Two cables leave a motor's rear cover through a window in its top, and turn to run forwards. This part covers that turn and anchors them. The datum is its foot plane, at the middle.

- Below: a flat plastic pad, 1.55 mm under the datum, with a 2 mm soft gasket between. The pad has four Ø1.9 pilot holes, 26 mm apart across and 18 mm along.
- Cables: two, Ø7, 8.4 mm apart, centred 5.3 mm above the datum.
- The pad's own ribs rise to 2.4 mm above the datum, 5.2 and 7.8 mm forward of the middle.
- At the front, a rubber grommet with a neck 17.4 wide, 11 high and 2.8 long stands on the foot plane.
- A 50 N tug on either cable must not reach the wires inside.
- Room: 20 mm above the datum, 38 mm wide, 27 mm long.
- Dust, damp wiping. 8,000 a year.

The tug decides the layout. Two ribs hang from the roof directly over the pad's ribs and end 8.2 mm above the foot. Screwing the hood down leaves 5.8 mm for a 7 mm jacket, so the same four screws close the hood and clamp both cables.

Glass-filled PA6 keeps that clamping force better than an unfilled plastic. The hood comes from a two-part mould that parts at the foot, with walls of about 2 mm and drafted sides.

It measures 34 × 26 × 13 mm, and its upper side edges slope in. Four columns carry the screws, with the heads sunk to a seat 6.8 mm above the foot. Under each column a foot 1.55 mm long stops on the pad, so the gasket's squeeze doesn't depend on the fitter. The mouth is 17.2 × 10.8 mm, slightly smaller than the grommet's neck, and open at the bottom so that the hood drops over grommet and cables.

The part in build123d (millimetres):

```python
"""Lead hood."""

import math
from build123d import *

GASKET_FITTED = 1.55
WALL = 2
HOOD_AT, HOOD_W, HOOD_L, HOOD_H, HOOD_EAVES = 137, 34, 26, 13, 8.5
HOOD_SCREWS = (26, 18)
HOOD_SEAT = 6.8
HOOD_MOUTH = (17.2, 10.8)
LEAD_HIGH = 5.3
GRIPS_AT, GRIP_RIB, GRIP_GAP = (129.2, 131.8), (16.4, 1.2), 5.8  # ribs of cover and hood clamp both jackets
LOW, HIGH = (Align.CENTER, Align.CENTER, Align.MIN), (Align.CENTER, Align.CENTER, Align.MAX)


def outline(*points, plane=Plane.XY):
    """A closed polygon; a third number rounds that corner."""
    area = sum(a[0] * b[1] - b[0] * a[1] for a, b in zip(points, points[1:] + points[:1]))
    with BuildSketch(plane) as sketch:
        Polygon(*[p[:2] for p in (points if area > 0 else points[::-1])], align=None)
        for radius in sorted({p[2] for p in points if len(p) > 2}):
            fillet([v for v in sketch.vertices() if any(p[2:] == (radius,) and math.dist(p[:2], (v.X, v.Y)) < 1e-5 for p in points)], radius)
    return sketch.sketch


def section(*points):
    """An outline in x and z: half of a turned shape as (radius, z), or a profile that runs along y."""
    return outline(*points, plane=Plane.XZ)


def patch(u0, u1, v0, v1, plane=Plane.XY, radius=0):
    """A rectangle between limits."""
    return outline(*[(u, v, radius) if radius else (u, v) for u, v in ((u0, v0), (u1, v0), (u1, v1), (u0, v1))], plane=plane)


def grip_ribs(plane):
    """The faces of the ribs that bear on the jackets, about the hood's middle"""
    with BuildSketch(plane) as sketch:
        with Locations(*[(0, station - HOOD_AT) for station in GRIPS_AT]):
            RectangleRounded(*GRIP_RIB, 0.4)
    return sketch.sketch


def hood_body(inset):
    half, top, eaves = HOOD_W / 2 - inset, HOOD_H - inset, HOOD_EAVES - inset
    with BuildPart() as body:
        with BuildSketch():
            RectangleRounded(2 * half, HOOD_L - 2 * inset, 3 - inset)
        extrude(amount=top, taper=2)
        extrude(section((-half, 0), (half, 0), (half, eaves), (HOOD_MOUTH[0] / 2 + 0.6, top), (-HOOD_MOUTH[0] / 2 - 0.6, top), (-half, eaves)), amount=HOOD_L, both=True, mode=Mode.INTERSECT)
    return body.part


with BuildPart() as hood:
    add(hood_body(0))
    add(hood_body(WALL), mode=Mode.SUBTRACT)
    with GridLocations(*HOOD_SCREWS, 2, 2):
        Cone(3.1, 3.4, HOOD_H, align=LOW)
    add(hood_body(0), mode=Mode.INTERSECT)
    extrude(grip_ribs(Plane((0, 0, LEAD_HIGH + GRIP_GAP / 2), x_dir=(1, 0, 0), z_dir=(0, 0, -1))), amount=LEAD_HIGH + GRIP_GAP / 2 + WALL - HOOD_H, taper=-1)
    with GridLocations(*HOOD_SCREWS, 2, 2):
        Cone(2.05, 2.1, GASKET_FITTED, align=HIGH)  # feet set the gasket's squeeze
        Cone(1.38, 1.35, GASKET_FITTED, align=HIGH, mode=Mode.SUBTRACT)
        Cone(1.35, 1.25, HOOD_SEAT, align=LOW, mode=Mode.SUBTRACT)
        with Locations((0, 0, HOOD_SEAT)):
            Cone(2.25, 2.35, HOOD_H - HOOD_SEAT, align=LOW, mode=Mode.SUBTRACT)
    extrude(patch(-HOOD_MOUTH[0] / 2, HOOD_MOUTH[0] / 2, HOOD_L / 2 - 3, HOOD_L), amount=HOOD_MOUTH[1], taper=1, mode=Mode.SUBTRACT)

result = hood.part
```
